Design the blade for the clockwise rotors, seen from above, of a crop-spraying drone. Two blades make a propeller, and each swings on its own pivot so that it can lie back for transport. With the pivot as datum, the rotor's axis is 27 mm inboard, a flat face of the hub is 14 mm inboard, and the tip may reach 308 mm outboard.

The root turns between two washers 6.5 mm apart. It must hold a brass bush of that length for good, 10 mm across outside with a 9.2 mm waist. The pair should lift 43 N at 3,950 rpm on about 1.2 N m, and 100 N at about 6,000 rpm on 2.8 N m. Rain, grit and chemicals hit it all season. Each drone has three such rotors, so 6,000 blades a year.

Centrifugal pull settles the root. I expect about 46 g, centred some 130 mm from the rotor's axis: 0.046 x 0.13 x 628² = 2.4 kN at 6,000 rpm. Across the bush that is 37 MPa in bearing. The eye's edge sees more, an estimated 68 MPa, against about 100 for moist glass-filled nylon. That is to be tested.

The nylon is moulded round the bush and grips its waist, so the bush can't creep out. The eye has a 13 mm radius, which clears the hub's face by 1 mm as the blade swings.

The blade reaches 293 mm from the pivot. It twists from 20 degrees near the root to 5.5 at the tip, because the tip moves fastest, and the chord is widest, about 51 mm, in the inner third. The trailing edge is a blunt 0.9 mm, so that the plastic fills it. It parts along its chords, without slides.

CAD program (CadQuery, mm):

```python
"""Blade CW."""

import math
import cadquery as cq

PROP_R = 320
PIVOT_R = 27
BLADE_ROOT_T = 6.5
BLADE_ROOT_R = 13
BLADE_NECK = 12
BUSH_D, BUSH_WAIST = 10, 9.2
BLADE_FIRST, BLADE_STEP, BLADE_EDGE = 10.5, 22, 0.9
BLADE_ROWS = [  # leading edge, trailing edge, pitch angle, thickness
    (12, -11.5, 0, 6), (14.5, -23, 14, 5.5), (16, -31, 20, 4.9), (16, -33, 18, 4.4), (16, -32, 16, 4.1),
    (15.5, -30, 14, 3.9), (15, -28, 12, 3.6), (14, -25.5, 10.5, 3.3), (13, -23, 9, 3), (12, -21, 8, 2.8),
    (11, -19, 7, 2.5), (10.5, -17, 6.5, 2.2), (10, -15, 6, 2), (9.5, -12.5, 5.5, 1.7)]


def sin(degrees):
    return math.sin(math.radians(degrees))


def cos(degrees):
    return math.cos(math.radians(degrees))


BUSH_OUTSIDE = [(d / 2, z * BLADE_ROOT_T / 4) for d, z in ((BUSH_D, 2), (BUSH_D, 1), (BUSH_WAIST, 1), (BUSH_WAIST, -1), (BUSH_D, -1), (BUSH_D, -2))]


def blade_plane(k, pitch):
    """The plane of the blade's k-th section, its x along the chord toward the leading edge."""
    return cq.Plane(origin=(BLADE_FIRST + k * BLADE_STEP, 0, 0), xDir=(0, cos(pitch), sin(pitch)), normal=(1, 0, 0))


def aerofoil(k, lead, trail, pitch, thickness):
    """A NACA four-digit section with a blunt trailing edge. The first is a full oval, which all but fills the root."""
    chord, camber = (lead - trail) / cos(pitch), 0.25 * thickness * min(k, 2) / 2
    points = []
    for angle in range(-90, 91, 10):
        u = 1 - cos(angle)
        half = 5 * (thickness - 0.3 * BLADE_EDGE) * (0.2969 * math.sqrt(u) - 0.126 * u - 0.3516 * u ** 2 + 0.2843 * u ** 3 - 0.1036 * u ** 4) + u * BLADE_EDGE / 2
        if k == 0:
            half = (thickness - u * BLADE_EDGE) / 2 * math.sqrt(max(0, 1 - (2 * u - 1) ** 4)) + u * BLADE_EDGE / 2
        points.append((lead / cos(pitch) - u * chord, 4 * camber * u * (1 - u) + math.copysign(half, angle)))
    return cq.Workplane(blade_plane(k, pitch)).spline(points, parameters=list(range(len(points)))).close().val()


def make_blade_ccw():
    tip = PROP_R - PIVOT_R
    neck_y = math.sqrt(BLADE_ROOT_R ** 2 - BLADE_NECK ** 2)
    bush = (
        cq.Workplane("XZ")
        .polyline([(0, BLADE_ROOT_T / 2), *BUSH_OUTSIDE, (0, -BLADE_ROOT_T / 2)])
        .close()
        .revolve(360, (0, 0), (0, 1))
    )
    root = (
        cq.Workplane("XY")
        .moveTo(0, BLADE_ROOT_R)
        .threePointArc((-BLADE_ROOT_R, 0), (0, -BLADE_ROOT_R))
        .lineTo(BLADE_NECK, -BLADE_ROOT_R)
        .lineTo(BLADE_NECK, -neck_y)
        .threePointArc((BLADE_ROOT_R, 0), (BLADE_NECK, neck_y))
        .lineTo(BLADE_NECK, BLADE_ROOT_R)
        .close()
        .extrude(BLADE_ROOT_T / 2, both=True)
        .faces("|Z")
        .edges()
        .filter(lambda e: e.Center().x < BLADE_NECK - 1)
        .chamfer(1)
        .cut(bush)
    )
    tip_waste = (
        cq.Workplane("XY")
        .moveTo(tip - 14, 12.5)
        .threePointArc((tip, -1.5), (tip - 14, -15.5))
        .lineTo(tip - 14, -21.5)
        .lineTo(tip + 10, -21.5)
        .lineTo(tip + 10, 18.5)
        .lineTo(tip - 14, 18.5)
        .close()
        .extrude(10, both=True)
    )
    blade = cq.Solid.makeLoft([aerofoil(k, *row) for k, row in enumerate(BLADE_ROWS)])
    return cq.Workplane(obj=blade).cut(tip_waste).union(root)


result = make_blade_ccw().mirror("XZ")
```
